- One nut clamps a whole transformer bushing to its cover. It must keep 18 to 23 kN for years and come off again for service.
- Stem: copper, M55 x 3, with crests at 54.75 mm.
- Datum: the upper face of the brass cap on which it bears, 105 mm across with a 55.2 mm bore.
- Above: a terminal on the same thread, its underside at least 45 mm over the datum. It drops by up to 3 mm when it is aimed.
- Tightening torque: up to 250 Nm, with a spanner from the side.
- Outdoors, live, but off the main current path.
- 2,000 a year.

Room above the cap is 42 mm once the terminal has been aimed. A 35 mm nut fits under it and holds at least ten turns of thread, so the load on each is light.

The hexagon is 85 mm across flats. Its corners reach 98 mm and stay inside the 105 mm cap. On the cap, 23 kN spreads over about 3,200 mm², or 7 MPa, so the nut does not dig in while it is turned.

Brass CW617N does not rust on to the copper thread, so the nut still comes off after years outdoors.

Hexagon bar already has the six flats. Each blank is sawn off, then faced, bored and threaded on a lathe. Both faces are chamfered at 30 degrees, so the nut can go on either way up.

The model, in FreeCAD:

```python
"""Nut."""

import FreeCAD as App
import Part
from FreeCAD import Vector
from math import cos, radians, sin, tan

STEM_D = 55
NUT_FLATS, NUT_H, HEX_CHAMFER = 85, 35, 30


def rise(run, angle):
    return run * tan(radians(angle))


def hexagon(flats, height):
    """A hexagon with its corners chamfered at both faces."""
    corner = flats / 2 / cos(radians(30))
    tip = corner + 1
    drop = rise(tip - flats / 2, HEX_CHAMFER)
    points = [Vector(corner * cos(radians(a)), corner * sin(radians(a)), 0) for a in range(0, 360, 60)]
    prism = Part.Face(Part.makePolygon(points + points[:1])).extrude(Vector(0, 0, height))

    # The profile stands on +Y, so the seam of the cones falls at the middle of a flat
    profile = [
        Vector(0, 0, 0),
        Vector(0, flats / 2, 0),
        Vector(0, tip, drop),
        Vector(0, tip, height - drop),
        Vector(0, flats / 2, height),
        Vector(0, 0, height),
    ]
    turned = Part.Face(Part.makePolygon(profile + profile[:1])).revolve(Vector(0, 0, 0), Vector(0, 0, 1), 360)
    return prism.common(turned)


nut = hexagon(NUT_FLATS, NUT_H)
nut = nut.cut(Part.makeCylinder(STEM_D / 2, NUT_H + 2, Vector(0, 0, -1)))

result = nut
Part.show(result)
```
